A coloured light runs along the edge of a machine's roof and must be seen both from the side and from above. This part covers it.

- It sits in a step cut into the outer top edge of an aluminium profile: 12 mm wide, 16 mm deep, 647.2 mm long between two solid blocks.
- The light strip lies on the step's floor, 6 mm wide and 2 mm high, its middle 8 mm in from the outer face.
- Outer face and top are to be level with the profile.
- Adhesive foam tape holds the cover in the step.
- The light should look like a band and not like single points. Up to 3 mm may stay dark at each end.
- 10 to 30 °C, plus the warmth of a 5 W strip. Cleaned with water.
- Needed: 600 a year.

Light has to leave through two faces, so the cover is an L: one leg outside, one on top, both 3 mm thick. One constant section suits extrusion, in opal acrylic, which scatters the light as it passes and tolerates water. Clear acrylic would show the single points.

The legs are 15 and 11 mm, each 1 mm shorter than the step. Tape 1 mm thick fills the difference, between the outer leg and the step's floor and between the top leg and its back wall. Legs of 16 and 12 mm would fill the step and leave no room for the tape: the cover would stand 1 mm proud of the profile, above and outside. The open inside leaves 11 mm between the strip and the top leg, a distance in which the separate points can spread. The outer corner has a 6 mm radius and the inner one 3 mm, so the wall stays even round the bend.

The length is 644.2 mm, which leaves 1.5 mm at each end. Acrylic grows about 0.03 mm more than the aluminium for each degree over this length, so the gaps never close in use.

The model, in OpenSCAD:

```openscad
// Short diffuser, along x. The profile's outer face is at y = -4,
// its top at z = 193.8 and the step's floor at z = 177.8.

$fn = 96;

HEIGHT = 1120;
BEAM_Z = 850;
BEAM_H = 76.2;
ROOF = [795, 345];
ROOF_H = HEIGHT - BEAM_Z - BEAM_H;
RIM_W = 25.4;
RIM_OUT = 4;
RIM_WALL = 3;
LIGHT = [12, 16];
LIGHT_GAP = 1.5;
TAPE = 1;  // foam tape under the outer leg and behind the top leg
RIM_L = [for (half = ROOF) 2 * (half + RIM_OUT - RIM_W)];
length = RIM_L[1];

// Rectangle hanging from its top left corner, which is rounded
module rounded_corner(size, r) {
    hull() {
        translate([r, -r]) circle(r);
        translate([0, -size[1]]) square([size[0], size[1] - r]);
        translate([r, -size[1]]) square([size[0] - r, size[1]]);
    }
}

module section() {
    difference() {
        intersection() {
            rounded_corner(LIGHT, 2 * RIM_WALL);
            // Cuts both legs square, short of the step by the tape
            translate([0, TAPE - LIGHT[1]]) square(LIGHT - [TAPE, TAPE]);
        }
        translate([RIM_WALL, -RIM_WALL]) rounded_corner(LIGHT, RIM_WALL);
    }
}

module bar() {
    translate([0, -RIM_OUT, ROOF_H])
        rotate([90, 0, 90])
            linear_extrude(length - 2 * LIGHT_GAP, center = true)
                section();
}

bar();
```
